This shaft carries and turns one drive wheel of a towing vehicle, overhung from its bearings. Distances run outward from the bogie's middle.
- Two 6205 bearings (25 × 52 × 15), at 47 to 62 and 78.5 to 93.5, with a loose spacer between. Their inner rings turn against the load.
- Inboard of 47 the housing leaves a 44 mm opening.
- A spacer to 110, a chain sprocket from 110 to 130 and the wheel hub from 130 to 170, all with 25 mm bores. Sprocket and hub have keyways for an 8 × 7 × 50 key.
- Wheel load 700 N and pull 400 N, both at 150; chain pull 700 N at 112.6, and 2,100 N at peak.
- Torque 32 N m, 96 at peak; 100 rpm.
- The wheel must come off with hand tools.
- 480 a year.

Rings that turn against their load creep on a loose seat, so the bearings need a press fit, while sprocket and wheel should slide off. One nominal diameter serves both: 25.01 mm, ground, under the bearings, then 24.98 from 93.5 outward, where they pass freely.

It is turned from C45 and blackened. A 32 mm head, 5 mm thick, is the shoulder for the inner bearing, with a 24.4 mm relief beside it so that the grinding wheel can run out.

The shaft stops at 169, 1 mm inside the hub's face. A screw and washer on its M10 thread therefore clamp the whole row against the head.

Bending is greatest at the outer bearing: with the chain's peak pull, 93 N m on 1,530 mm³ is 61 MPa. The keyway, 4 mm deep from 114.5 to 164.5, reaches both sprocket and hub and stays clear of that section.

The part in FreeCAD (millimetres):

```python
"""Wheel axle. The inner rings turn against their load, and are pressed on; sprocket and wheel slide on."""

import FreeCAD as App
import Part
from FreeCAD import Vector

B6205 = (25, 52, 15)
WHEEL_X = 150
WHEEL_HUB = 40
HOUSING_FROM = 44
HOUSING_LIP = 3
SPACER_D = 32
SPACER_L = 16.5
AXLE_HEAD = 5
KEY = (50, 8, 7)
KEYWAY_DEEP = 4
RING_PRESS = 0.01
PITCH = {3: 0.5, 4: 0.7, 5: 0.8, 6: 1, 8: 1.25, 10: 1.5, 12: 1.75, 20: 2.5}
DRILL_POINT = 0.3
BEARING_X = HOUSING_FROM + HOUSING_LIP
CIRCLIP_X = BEARING_X + 2 * B6205[2] + SPACER_L
SPROCKET_X = CIRCLIP_X + SPACER_L
AXLE_END = WHEEL_X + WHEEL_HUB / 2 - 1
KEY_X = (SPROCKET_X + AXLE_END) / 2


def bore(shape, d, depth, top):
    return shape.cut(Part.makeCylinder(d / 2, depth, top - Vector(0, 0, depth)))


def drilled(shape, d, depth, top):
    """A blind hole that ends in the drill's point."""
    shape = bore(shape, d, depth, top)
    point = DRILL_POINT * d
    return shape.cut(Part.makeCone(0, d / 2, point, top - Vector(0, 0, depth + point)))


def core(m):
    """The tap drill for a coarse thread."""
    return round(m - PITCH[m] + 0.01, 1)


def tapped(shape, m, depth, top):
    """A blind thread, drilled three pitches deeper."""
    shape = drilled(shape, core(m), depth + 3 * PITCH[m], top)
    return bore(shape, m, depth, top)


def turned(*corners):
    """Revolves a half section of (diameter, z) or (diameter, z, chamfer) corners about z."""
    spots, points = [Vector(c[0] / 2, 0, c[1]) for c in corners], []
    for k, corner in enumerate(corners):
        if len(corner) > 2:
            for n in (spots[k - 1], spots[(k + 1) % len(spots)]):
                points.append(spots[k] + (n - spots[k]).normalize() * corner[2])
        else:
            points.append(spots[k])
    section = Part.Face(Part.makePolygon(points + points[:1]))
    return section.revolve(Vector(0, 0, 0), Vector(0, 0, 1), 360)


def slot(length, width, centre):
    """A round-ended slot face that runs along z and faces x."""
    r, h = width / 2, (length - width) / 2
    a, b = centre + Vector(0, -r, -h), centre + Vector(0, -r, h)
    c, d = centre + Vector(0, r, h), centre + Vector(0, r, -h)
    return Part.Face(Part.Wire([
        Part.LineSegment(a, b).toShape(),
        Part.Arc(b, centre + Vector(0, 0, h + r), c).toShape(),
        Part.LineSegment(c, d).toShape(),
        Part.Arc(d, centre - Vector(0, 0, h + r), a).toShape(),
    ]))


AXLE_THREAD = 20
AXLE_SEAT, AXLE_RELIEF = B6205[0] + RING_PRESS, (24.4, 2)  # the bearings' ground seat; diameter and width of the relief at its shoulder
AXLE_D = B6205[0] - 0.02  # under sprocket and wheel, where the bearings slide past

relief, width = AXLE_RELIEF
axle = turned((0, BEARING_X - AXLE_HEAD), (SPACER_D, BEARING_X - AXLE_HEAD, 0.5), (SPACER_D, BEARING_X), (relief, BEARING_X), (relief, BEARING_X + width),
              (AXLE_SEAT, BEARING_X + width), (AXLE_SEAT, CIRCLIP_X), (AXLE_D, CIRCLIP_X), (AXLE_D, AXLE_END, 1), (0, AXLE_END))
axle = tapped(axle, 10, AXLE_THREAD, Vector(0, 0, AXLE_END))
keyway = slot(*KEY[:2], Vector(B6205[0] / 2, 0, KEY_X)).extrude(Vector(-KEYWAY_DEEP, 0, 0))
axle = axle.cut(keyway)

result = axle
Part.show(result)
```
